Design the arm that joins one motor of a six-rotor drone to its two centre plates. Datum: the drone's axis, with z = 0 at the upper plate's underside.

- Upper plate, 1.6 mm: edge at radius 101.7 mm, with a 5 mm wide tab reaching 104.8 mm. Its 2.9 mm holes are at (67, 0) and (97, ±15.3) mm.
- A cable window in that plate, from 71 to 93 mm, must stay open.
- Lower plate, 1.6 mm: top face at z = −20 mm, edge at 101 mm, 2.9 mm holes at (96.5, ±10) mm.
- Motor centre at 275 mm. Bases take M3 screws on 16 × 19 or 19 × 25 mm crosses; the motors are about 28 and 35 mm across.
- Thrust: 8.4 N upward at the motor.
- The controller's leads run outward from between the plates.
- Low mass; stiffness must survive damp, at -10 to 45 °C.
- 60,000 a year.

Thrust makes 8.4 × 178 mm = 1.5 N·m at the root, and the arm must stay stiff when wet. Glass-filled nylon is injection moulded over a 4 × 148 mm carbon rod, which roughly halves the bend.

Outside radius 150 mm the arm is 6.4 mm deep; it deepens to 12.6 mm near the root. Material sits in 1.6 mm edges, a 7.4 mm spine and 1.3 mm zigzag ribs, all drafted for the mould. Saddles and pins hold the rod in the mould and leave small marks.

A tongue lies under the upper plate, and two posts reach the lower one. Over that height the moment becomes a 69 N couple. Leads pass between the posts. A notch takes the plate's tab, and lips stand 0.3 mm outside the lower plate's edge. Five 3.5 mm holes take brass inserts.

The 42 mm motor pad has four spokes, recessed below for screw heads. It leans 7.5°, so its upright holes are 3.6 mm to pass a square-standing M3 screw.

The part in FreeCAD (millimetres):

```python
"""Arm."""

import math
import FreeCAD as App
import Part
from FreeCAD import Vector


def sin(angle):
    return math.sin(math.radians(angle))


def cos(angle):
    return math.cos(math.radians(angle))


def tan(angle):
    return math.tan(math.radians(angle))


SIDES = (1, -1)
DRAFT, SHUT_OFF_DRAFT, LEAD_IN = 0.75, 5, 0.4
INSERT_D, INSERT_L = 3.5, 4  # the hole's size; the knurl, 0.4 larger, melts in and is left off
MOTOR_R = 275
PLATE_T, PLATE_GAP = 1.6, 20
RISE, KNEE_X, KNEE_R, ARM_T, ARM_EDGE = 7.5, 150, 150, 6.4, 0.9
TONGUE_X, TONGUE_HALF, TONGUE_T, TONGUE_CORNER = 61, 4, 4.4, 2
ROOT_X, ROOT_HALF, ROOT_CORNER, SEAT_X = 93, 19.2, 8, 102
POST_X, TOE_X, HEEL_X, GUSSET_X = 91, 92.5, 101, 112
FOOT_HALF, FOOT_RISE, CHANNEL_HALF = 14, 10, 6.2
HEEL_LIP, HEEL_LIP_ROOT, HEEL_LIP_H, HEEL_PLAY = (1.5, 6), 1.9, 1.4, 0.3  # the bottom plate nests between the lips of the six arms
FLARE_X, KNEE_HALF, WAIST_X, WAIST_HALF, NECK_X, NECK_HALF, NECK_BLEND = 104, 12.9, 190, 12, 264.5, 15.2, 16
DISH_X, DISH_HALF, DISH_DEPTH, DISH_R = 254, 13.5, 0.8, 16  # the shallow hollow across the neck
ARM_WALL, RIB, SPINE_HALF, TRUSS_CORNER = 1.6, 1.3, 3.7, 0.7
TRUSS_X, TRUSS_END = 103.2, 253.5
TRUSS = [(99.5, 0), (111.5, 12), (123.5, 0), (135, 12), (146.5, 0), (157.5, 11.5), (166.5, 0), (175.5, 11.5), (185, 0),
         (194.5, 11.5), (204, 0), (213.5, 11.5), (223.5, 0), (233, 12), (243.5, 0), (254, 11)]  # the zigzag rib's nodes
CROSS_RIBS = [x for x, _ in TRUSS[1:5]]
BEAM_T, BEAM_WALL, TOP_HOLE_L, FOOT_HOLE_L = 3, 2.6, 12, 17  # coring of the root
POST_CORE, POST_CORE_AT, POST_CORE_L = (6, 1.7), (100.6, 10.3), 13  # under the top plate
WINDOW_X, WINDOW_TIP_HALF, WINDOW_HALF, WINDOW_CORNER, TONGUE_LEDGE = 70.8, 3.2, 13, 3, 0.6
TOP_SCREWS = [(67, 0), (97, 15.3), (97, -15.3)]
FOOT_SCREWS = [(96.5, 10), (96.5, -10)]
TAB_X, TAB_HALF, TAB_PLAY = 104.8, 2.5, 0.25
PAD_D, PAD_RIM, PAD_RECESS_D, PAD_T, PAD_BORE = 42, 3.2, 36.4, 3.2, 10
SPOKE_W, SPOKE_TURN, SPOKE_CORNER = 7, 45, 1.8
MOTOR_HOLES = [(19, SPOKE_TURN), (16, -SPOKE_TURN), (25, -SPOKE_TURN)]  # spacing and direction: the M3 bases of 22xx and 28xx outrunners
MOTOR_HOLE = 3.6  # upright, and wide enough for an M3 screw that stands square to the leaning pad
ROD_D, ROD_X, ROD_L = 4, 103, 148
SADDLES, SADDLE_W, SADDLE_L, SADDLE_H, STOP_PIN_X, STOP_PIN_D = (110, 131, 210), 1.6, 5, 2.7, 250.8, 2
HOLD_PIN_D = 1.6  # a third saddle at the root, and a pin over each that keeps the rod down in the mould
BOTTOM_LOBE = 101
ROUTER_R = 1


def arm_top(x):
    return PLATE_T + max(x - KNEE_X, 0) * tan(RISE)


def arm_under(x):
    return PLATE_T - ARM_T + (x - KNEE_X) * tan(RISE)


ARM_HEAD = arm_top(MOTOR_R + PAD_D / 2)


# Outlines are loops of spans, anticlockwise; a span is the start, middle and end of a line or an arc.

def bend(centre, start, end):
    """A span along an arc of less than half a turn."""
    middle = (start + end) * 0.5 - centre
    return start, centre + middle.normalize() * (start - centre).Length, end


def rounded(corners):
    """The loop of a polygon; a corner is x, y and, if it is rounded, its radius."""
    points = [Vector(c[0], c[1], 0) for c in corners]
    turns = []
    for i, corner in enumerate(corners):
        point = points[i]
        if len(corner) == 2:
            turns.append((point, None, point))
            continue
        back = (points[i - 1] - point).normalize()
        ahead = (points[(i + 1) % len(points)] - point).normalize()
        half = back.getAngle(ahead) / 2
        reach = corner[2] / math.tan(half)
        centre = point + (back + ahead).normalize() * (corner[2] / math.sin(half))
        turns.append(bend(centre, point + back * reach, point + ahead * reach))
    loop = []
    for turn, following in zip(turns, turns[1:] + turns[:1]):
        if turn[1] is not None:
            loop.append(turn)
        loop.append((turn[2], (turn[2] + following[0]) * 0.5, following[0]))
    return loop


def around(face):
    """The loop round a flat face."""
    wire = face.OuterWire
    starts = [v.Point for v in wire.OrderedVertexes]
    middles = [e.valueAt((e.FirstParameter + e.LastParameter) / 2) for e in wire.OrderedEdges]
    loop = list(zip(starts, middles, starts[1:] + starts[:1]))
    if sum(a.cross(m).z + m.cross(b).z for a, m, b in loop) < 0:
        loop = [(b, m, a) for a, m, b in reversed(loop)]
    return loop


def inset(loop, amount):
    """The loop, moved inward by amount, with its corners kept sharp."""
    def heading(a, b):
        return math.atan2(b.y - a.y, b.x - a.x)

    def inward(angle):
        return Vector(-math.sin(angle), math.cos(angle), 0)

    corners = []
    for (a, m, b), (_, n, c) in zip(loop[-1:] + loop[:-1], loop):
        before = inward(2 * heading(m, b) - heading(a, b))
        after = inward(2 * heading(b, n) - heading(b, c))
        corners.append(b + (before + after) * (amount / (1 + before.dot(after))))
    middles = [m + inward(heading(a, b)) * amount for a, m, b in loop]
    return list(zip(corners, middles, corners[1:] + corners[:1]))


def span_edge(start, middle, end):
    if middle.distanceToLine(start, end - start) < 1e-5:
        return Part.LineSegment(start, end).toShape()
    return Part.Arc(start, middle, end).toShape()


def flat(loop):
    return Part.Face(Part.Wire([span_edge(*span) for span in loop]))


def drafted(loop, z, height, taper=DRAFT):
    """The loop at level z, extruded by height, up or down; its walls lean in by taper."""
    lift = Vector(0, 0, height)
    foot = [tuple(p + Vector(0, 0, z) for p in span) for span in loop]
    head = [tuple(p + lift for p in span) for span in inset(foot, abs(height) * tan(taper))]
    faces = [flat(foot), flat(head)]
    for (a, m, b), (c, n, d) in zip(foot, head):
        edge = span_edge(a, m, b)
        if isinstance(edge.Curve, Part.Line):
            faces.append(Part.Face(Part.makePolygon([a, b, d, c, a])))
            continue
        centre = edge.Curve.Center
        scale = (c - lift - centre).Length / (a - centre).Length
        start, end = [centre + lift + (p - centre) * scale for p in (a, b)]
        if start.distanceToPoint(c) < 5e-7 and end.distanceToPoint(d) < 5e-7:
            turn = math.degrees(edge.LastParameter - edge.FirstParameter)
            faces.append(Part.makeLine(a, start).revolve(centre, edge.Curve.Axis, turn))
        else:  # an arc that ends in a sharp corner
            faces.append(Part.makeRuledSurface(edge, span_edge(c, n, d)))
    shell = Part.makeCompound(faces)
    shell.sewShape()
    return Part.makeSolid(shell)


def across(corners):
    """A profile seen from the side, x and z, extruded over the whole width."""
    profile = flat(rounded(corners))
    profile.rotate(Vector(0, 0, 0), Vector(1, 0, 0), 90)
    profile.translate(Vector(0, -PAD_D, 0))
    return profile.extrude(Vector(0, 2 * PAD_D, 0))


def half_space(point, normal):
    """A large block on the side of a plane to which its normal points."""
    block = Part.makeBox(600, 600, 300, Vector(-300, -300, 0))
    block.Placement = App.Placement(point, App.Rotation(Vector(0, 0, 1), normal))
    return block


def mirrored(shape):
    return shape.mirror(Vector(0, 0, 0), Vector(0, 1, 0))


def lobe_window(start, end, half):
    """The three-cornered cable window at an arm's root."""
    return rounded([(start, -WINDOW_TIP_HALF, 1.5 * ROUTER_R), (end, -half, WINDOW_CORNER),
                    (end, half, WINDOW_CORNER), (start, WINDOW_TIP_HALF, 1.5 * ROUTER_R)])


def arm_side():
    """The edge of the arm from pad to root, on its +y side."""
    def tangent_centre(start, normal, end):
        reach = end - start
        return start + normal * (reach.dot(reach) / (2 * normal.dot(reach)))

    pad, waist = Vector(MOTOR_R, 0, 0), Vector(WAIST_X, WAIST_HALF, 0)
    knee, flare = Vector(KNEE_X, KNEE_HALF, 0), Vector(FLARE_X, ROOT_HALF, 0)
    neck_centre = tangent_centre(waist, Vector(0, 1, 0), Vector(NECK_X, NECK_HALF, 0))
    knee_centre = tangent_centre(waist, Vector(0, 1, 0), knee)
    flare_centre = tangent_centre(knee, (knee_centre - knee).normalize(), flare)
    # The blend touches the pad and the neck
    neck_r = (neck_centre - waist).Length
    pad_reach, neck_reach = PAD_D / 2 + NECK_BLEND, neck_r - NECK_BLEND
    apart = (neck_centre - pad).Length
    way = (neck_centre - pad).normalize()
    along = (pad_reach ** 2 - neck_reach ** 2 + apart ** 2) / (2 * apart)
    blend_centre = pad + way * along + Vector(-way.y, way.x, 0) * math.sqrt(pad_reach ** 2 - along ** 2)
    on_pad = pad + (blend_centre - pad) * (PAD_D / 2 / pad_reach)
    on_neck = neck_centre + (blend_centre - neck_centre) * (neck_r / neck_reach)
    return [bend(blend_centre, on_pad, on_neck), bend(neck_centre, on_neck, waist),
            bend(knee_centre, waist, knee), bend(flare_centre, knee, flare)]


def arm_plan():
    side = arm_side()
    root = rounded([(FLARE_X, ROOT_HALF), (ROOT_X, ROOT_HALF, ROOT_CORNER), (TONGUE_X, TONGUE_HALF, TONGUE_CORNER),
                    (TONGUE_X, -TONGUE_HALF, TONGUE_CORNER), (ROOT_X, -ROOT_HALF, ROOT_CORNER), (FLARE_X, -ROOT_HALF)])[:-1]
    other_side = [tuple(Vector(p.x, -p.y, 0) for p in reversed(span)) for span in reversed(side)]
    pad = (other_side[-1][2], Vector(MOTOR_R + PAD_D / 2, 0, 0), side[0][0])
    return side + root + other_side + [pad]


def truss_windows():
    """The openings on the +y side of the spine, from the root outward."""
    bay = flat(inset(arm_plan(), ARM_WALL))
    bay = bay.common(Part.makeBox(TRUSS_END - TRUSS_X, PAD_D, 2, Vector(TRUSS_X, SPINE_HALF, -1)))
    ribs = []
    for a, b in zip(TRUSS, TRUSS[1:]):
        rib = Part.makeBox(math.hypot(b[0] - a[0], b[1] - a[1]), RIB, 2, Vector(0, -RIB / 2, -1))
        rib.rotate(Vector(0, 0, 0), Vector(0, 0, 1), math.degrees(math.atan2(b[1] - a[1], b[0] - a[0])))
        rib.translate(Vector(a[0], a[1], 0))
        ribs.append(rib)
    for x in CROSS_RIBS:
        ribs.append(Part.makeBox(RIB, PAD_D, 2, Vector(x - RIB / 2, -PAD_D / 2, -1)))
    bay = bay.cut(ribs)
    windows = []
    for face in sorted(bay.Faces, key=lambda f: f.CenterOfMass.x):
        if face.CenterOfMass.x < TRUSS_END - 4:
            window = face.makeOffset2D(-TRUSS_CORNER, join=2).Faces[0]
            windows.append(window.makeOffset2D(TRUSS_CORNER).Faces[0])
    return windows


def root_pockets(window):
    """The blind pockets over the two gussets."""
    lean = (arm_under(GUSSET_X) + PLATE_GAP) / (GUSSET_X - HEEL_X)
    pocket = drafted(around(window), PLATE_T, -PLATE_GAP)
    floor = -PLATE_GAP + ARM_WALL * math.hypot(1, lean)
    pocket = pocket.common(half_space(Vector(HEEL_X, 0, floor), Vector(-lean, 0, 1)))
    pocket = pocket.common(half_space(Vector(0, FOOT_HALF - ARM_WALL, -PLATE_GAP), Vector(0, -FOOT_RISE, ROOT_HALF - FOOT_HALF)))
    pocket = pocket.common(half_space(Vector(0, CHANNEL_HALF + RIB, arm_under(GUSSET_X)), Vector(0, cos(15), sin(15))))
    return [pocket, mirrored(pocket)]


def insert_hole(depth):
    """A seat for a heat-set insert, along -z; past the insert it tapers on, to core the boss."""
    r, seat = INSERT_D / 2, INSERT_L + 0.2
    hole = Part.makeCylinder(r, seat, Vector(0, 0, -seat))
    return hole.fuse(Part.makeCone(r - (depth - seat) * tan(1.5), r, depth - seat, Vector(0, 0, -depth)))


def neck_dish():
    """A barrel that lies across the arm, and dips into its top at z = 0."""
    axis, clear = DISH_R - DISH_DEPTH, 0.1
    start, end = Vector(0, -DISH_HALF, clear), Vector(0, DISH_HALF, clear)
    floor = Part.Arc(start, Vector(0, 0, -DISH_DEPTH), end).toShape()
    rest = Part.makePolygon([end, Vector(0, DISH_HALF, axis), Vector(0, -DISH_HALF, axis), start])
    profile = Part.Face(Part.Wire([floor] + rest.Edges))
    return profile.revolve(Vector(0, 0, axis), Vector(0, 1, 0), 360)


def arm_top_hollows(window):
    """All that is cut from the top: pockets, the neck's hollow, insert holes, the notch for the plate's tab, and the marks of the rod's pins."""
    hollows = root_pockets(window)
    dish = neck_dish()
    dish.rotate(Vector(0, 0, 0), Vector(0, 1, 0), -RISE)
    dish.translate(Vector(DISH_X, 0, arm_top(DISH_X)))
    hollows.append(dish)
    for x, y in TOP_SCREWS[1:]:
        hollows.append(insert_hole(TOP_HOLE_L).translated(Vector(x, y, 0)))
    length, width = POST_CORE
    x, y = POST_CORE_AT
    r, half = width / 2, (length - width) / 2
    a, b = Vector(x + r, y - half, 0), Vector(x + r, y + half, 0)
    c, d = Vector(x - r, y + half, 0), Vector(x - r, y - half, 0)
    slot = [(a, (a + b) * 0.5, b), (b, Vector(x, y + length / 2, 0), c),
            (c, (c + d) * 0.5, d), (d, Vector(x, y - length / 2, 0), a)]
    core = drafted(slot, 0, -POST_CORE_L)
    hollows += [core, mirrored(core)]
    hollows.append(Part.makeCylinder(INSERT_D / 2, TONGUE_T, Vector(TOP_SCREWS[0][0], TOP_SCREWS[0][1], -TONGUE_T)))
    reach, half = TAB_X + TAB_PLAY - SEAT_X, TAB_HALF + TAB_PLAY
    notch = rounded([(SEAT_X - reach, -half, ROUTER_R), (SEAT_X + reach, -half, ROUTER_R),
                     (SEAT_X + reach, half, ROUTER_R), (SEAT_X - reach, half, ROUTER_R)])
    hollows.append(drafted(notch, 0, PLATE_T, -SHUT_OFF_DRAFT))
    for x in SADDLES:
        low = arm_under(x) + ARM_T / 2
        height = arm_top(x + HOLD_PIN_D) - low
        hollows.append(Part.makeCone(HOLD_PIN_D / 2, HOLD_PIN_D / 2 + height * tan(DRAFT), height, Vector(x, 0, low)))
    return hollows


def arm_profile():
    """The arm from the side, down past its posts: level, then rising."""
    start, end = TONGUE_X - 10, MOTOR_R + PAD_D
    return [(start, -2 * PLATE_GAP), (end, -2 * PLATE_GAP), (end, arm_top(end)), (KNEE_X, PLATE_T, KNEE_R), (start, PLATE_T)]


def seat_profile():
    """The step in which the top plate lies."""
    return [(0, 0), (SEAT_X, 0), (SEAT_X + 2 * PLATE_T * tan(SHUT_OFF_DRAFT), 2 * PLATE_T), (0, 2 * PLATE_T)]


def spoke_opening():
    """The opening between two spokes that lie along x and y."""
    r, half = PAD_D / 2 - PAD_RIM, SPOKE_W / 2
    near = half + SPOKE_CORNER
    far = math.sqrt((r - SPOKE_CORNER) ** 2 - near ** 2)
    out = r / (r - SPOKE_CORNER)
    a, b = Vector(near, half, 0), Vector(far, half, 0)
    c, d = Vector(far, near, 0) * out, Vector(near, far, 0) * out
    e, f = Vector(half, far, 0), Vector(half, near, 0)
    return [(a, (a + b) * 0.5, b), bend(Vector(far, near, 0), b, c), bend(Vector(0, 0, 0), c, d),
            bend(Vector(near, far, 0), d, e), (e, (e + f) * 0.5, f), bend(Vector(near, near, 0), f, a)]


def make_arm():
    start, end = TONGUE_X - 1, MOTOR_R + PAD_D
    arm = drafted(arm_plan(), ARM_HEAD, -ARM_HEAD - PLATE_GAP)
    arm = arm.common(across(arm_profile()))
    arm = arm.cut(across([(HEEL_X, -PLATE_GAP - 1), (end, -PLATE_GAP - 1), (end, arm_under(end)),
                          (GUSSET_X, arm_under(GUSSET_X)), (HEEL_X, -PLATE_GAP)]))
    sides = [e for e in arm.Edges
             if e.CenterOfMass.x > KNEE_X and abs(e.CenterOfMass.y) > SPINE_HALF and e.BoundBox.XLength > 1]
    arm = arm.makeFillet(ARM_EDGE, sides)
    arm = arm.cut(across(seat_profile()))
    arm = arm.cut(across([(start, -PLATE_GAP), (TOE_X, -PLATE_GAP), (POST_X, -TONGUE_T), (start, -TONGUE_T)]))
    # Two posts, with the way for the controller's leads between them
    height = PLATE_GAP + arm_under(ROD_X)
    top_half = CHANNEL_HALF - height / tan(88)
    profiles = [[(-CHANNEL_HALF, -PLATE_GAP), (CHANNEL_HALF, -PLATE_GAP),
                 (top_half, height - PLATE_GAP), (-top_half, height - PLATE_GAP)]]
    for s in SIDES:
        profiles.append([(s * FOOT_HALF, -PLATE_GAP), (s * ROOT_HALF, -PLATE_GAP), (s * ROOT_HALF, FOOT_RISE - PLATE_GAP)])
    for profile in profiles:
        points = [Vector(POST_X - 1, y, z) for y, z in profile]
        arm = arm.cut(Part.Face(Part.makePolygon(points + points[:1])).extrude(Vector(GUSSET_X - POST_X + 1, 0, 0)))
    core_end, core_half = TRUSS_X - BEAM_WALL, CHANNEL_HALF - 0.1
    core_start = core_end - (TRUSS_X - POST_X)
    core = rounded([(core_start, -core_half), (core_end, -core_half), (core_end, core_half), (core_start, core_half)])
    arm = arm.cut(drafted(core, -PLATE_GAP, PLATE_GAP - BEAM_T, 2))
    arm = arm.cut(drafted(lobe_window(WINDOW_X, ROOT_X - TONGUE_LEDGE, WINDOW_HALF), -PLATE_GAP, PLATE_GAP + 1))
    # A lip behind each foot, round the edge of the bottom plate
    lips = []
    for _, y in FOOT_SCREWS:
        x, half = BOTTOM_LOBE + HEEL_PLAY, HEEL_LIP[1] / 2
        lip = rounded([(x, y - half), (x + HEEL_LIP[0], y - half), (x + HEEL_LIP[0], y + half), (x, y + half)])
        lips.append(drafted(lip, HEEL_LIP_ROOT - PLATE_GAP, -HEEL_LIP_ROOT - HEEL_LIP_H))
    arm = arm.multiFuse(lips).removeSplitter()
    lead_in = [e for e in arm.Edges
               if e.BoundBox.ZMax < -PLATE_GAP - HEEL_LIP_H + 0.01 and e.BoundBox.XLength < 0.01
               and e.CenterOfMass.x < BOTTOM_LOBE + HEEL_PLAY + HEEL_LIP[0] / 2]
    arm = arm.makeChamfer(LEAD_IN, lead_in)
    # Truss
    windows = truss_windows()
    pocket = max(windows[:2], key=lambda f: f.CenterOfMass.y)
    for window in windows:
        if window is not pocket:
            reach = window.BoundBox
            low = -PLATE_GAP if reach.XMin < GUSSET_X else arm_under(reach.XMin) - 0.5
            opening = drafted(around(window), low, arm_top(reach.XMax) + 0.5 - low)
            arm = arm.cut([opening, mirrored(opening)])
    for hollow in arm_top_hollows(pocket):
        arm = arm.cut(hollow)
    for x, y in FOOT_SCREWS:
        hole = insert_hole(FOOT_HOLE_L)
        hole.rotate(Vector(0, 0, 0), Vector(1, 0, 0), 180)
        hole.translate(Vector(x, y, -PLATE_GAP))
        arm = arm.cut(hole)
    # Motor pad: a rim, four spokes, and a recess for the heads of the motor screws
    low = arm_under(MOTOR_R - PAD_D / 2)
    centre = Vector(MOTOR_R, 0, low)
    recess = Part.makeCone(PAD_RECESS_D / 2, PAD_RECESS_D / 2 - 2 * ARM_T * tan(1), 2 * ARM_T, centre)
    recess = recess.cut(half_space(Vector(MOTOR_R, 0, arm_top(MOTOR_R) - PAD_T), Vector(-sin(RISE), 0, cos(RISE))))
    arm = arm.cut(recess)
    height = ARM_HEAD - low
    for turn in range(4):
        opening = drafted(spoke_opening(), low, height)
        opening.rotate(Vector(0, 0, 0), Vector(0, 0, 1), SPOKE_TURN + 90 * turn)
        opening.translate(Vector(MOTOR_R, 0, 0))
        arm = arm.cut(opening)
    arm = arm.cut(Part.makeCone(PAD_BORE / 2, PAD_BORE / 2 - height * tan(DRAFT), height, centre))
    for spacing, turn in MOTOR_HOLES:
        for s in SIDES:
            place = Vector(MOTOR_R + s * spacing / 2 * cos(turn) * cos(RISE), s * spacing / 2 * sin(turn), low)
            arm = arm.cut(Part.makeCylinder(MOTOR_HOLE / 2, height, place))
    # The rod's room, and the marks of the saddles and the stop pin that carry it in the mould
    arm = arm.cut(Part.makeCylinder(ROD_D / 2, ROD_L, Vector(ROD_X, 0, arm_under(ROD_X) + ARM_T / 2),
                                    Vector(cos(RISE), 0, sin(RISE))))
    for x in SADDLES:
        arm = arm.cut(Part.makeBox(SADDLE_W, SADDLE_L, ARM_T,
                                   Vector(x - SADDLE_W / 2, -SADDLE_L / 2, arm_under(x) + SADDLE_H - ARM_T)))
    return arm.cut(Part.makeCylinder(STOP_PIN_D / 2, ARM_T, Vector(STOP_PIN_X, 0, arm_under(STOP_PIN_X) + SADDLE_H - ARM_T)))


result = make_arm()
Part.show(result)
```
